- Tells two fixed roller switches whether a brush carriage stands below, at or above its level position.
- Datum: x = 0 midway between the switches, z = 0 at the middle of the carriage board.
- Switch middles are at x = ±35 mm. Each free roller reaches 19.3 mm toward the cam, and is tripped and safely held at 15.5. A switch trips as the holding surface's upper end comes 262 mm above the level position.
- The switch at −x trips 8 mm below level, the one at +x 8 mm above. Both must stay tripped up to 197 mm above.
- The rollers, 3.2 mm wide, run 4 mm from the board's face.
- Board: top edge at z = 30; at z = 23 it has 4.5 mm holes at x = ±6 and reamed 4.02 mm holes at x = ±14.5.
- A live copper bar on the same face reaches z = 12.5. The switches' earthed brackets begin at x = ±23.
- One in each product, 300 a year.

Two switching points 16 mm apart can share one cam with a different height on each edge. It is 39 mm wide, so each edge holds its roller 15.5 mm from the switch's middle.

The holding edges end at z = 262 + 8 = 270 mm on the −x side and 262 − 8 = 254 mm on the other. Slopes of 30° above them lead the rollers on. Below, the edges run down to z = 15. At the top of travel the rollers press near z = 65, so both switches stay tripped.

The rollers work some 239 mm above the fixings, where a small tilt counts. Screws alone, with 0.5 mm of play in the board and as much in the cam at 12 mm spacing, could let the cam swing 20 mm to either side there. Two 4 mm dowels 29 mm apart, with 0.02 mm of play in the board, reduce that to about 0.2 mm.

I rout it from 8 mm G10 laminate. It must insulate, with a live bar 2.5 mm below its foot and earthed brackets less than 4 mm from its edges.

The model, in CadQuery:

```python
"""Level cam."""

import math
import cadquery as cq

CLEAR = {3: 3.4, 4: 4.5, 5: 5.5, 6: 6.6, 8: 9, 10: 11, 12: 13.5}
DOWEL_D = 4
REG_GEAR_X = (87, 157)  # the two switches' middles; only the 70 between them counts here
LIMIT_Z = 252
CAM_GAP = 15.5
CAM_TRIP_Z = LIMIT_Z + 10
CAM_ANGLE = 30
CAM_RAMP = 14
CAM_T = 8
CAM_FOOT = 15
CAM_SCREW_Z = 23
LEVEL_BAND = 8
LEVEL_CAM_W = REG_GEAR_X[1] - REG_GEAR_X[0] - 2 * CAM_GAP
LEVEL_SCREW_PITCH = 12
LEVEL_DOWEL_PITCH = 29


def ramp(x, trip):
    """Foot and top of the ramp on a cam's edge that trips a switch at this travel; y is the height above the board's middle."""
    heel = CAM_TRIP_Z - trip
    return [(x, heel), (x - math.copysign(CAM_RAMP * math.tan(math.radians(CAM_ANGLE)), x), heel + CAM_RAMP)]


def level_cam_plan():
    x = LEVEL_CAM_W / 2
    (late_heel, late_top), (heel, top) = ramp(x, LEVEL_BAND), ramp(-x, -LEVEL_BAND)
    return [(-x, CAM_FOOT), (x, CAM_FOOT), late_heel, late_top, (late_top[0], top[1]), top, heel]


def make_level_cam():
    cam = cq.Workplane("XY").polyline(level_cam_plan()).close().extrude(CAM_T / 2, both=True)
    for d, pitch in ((CLEAR[4], LEVEL_SCREW_PITCH), (DOWEL_D, LEVEL_DOWEL_PITCH)):
        cam = (
            cam.faces(">Z")
            .workplane(origin=(0, CAM_SCREW_Z, 0))
            .pushPoints([(-pitch / 2, 0), (pitch / 2, 0)])
            .hole(d)
        )
    return cam


result = make_level_cam()
```
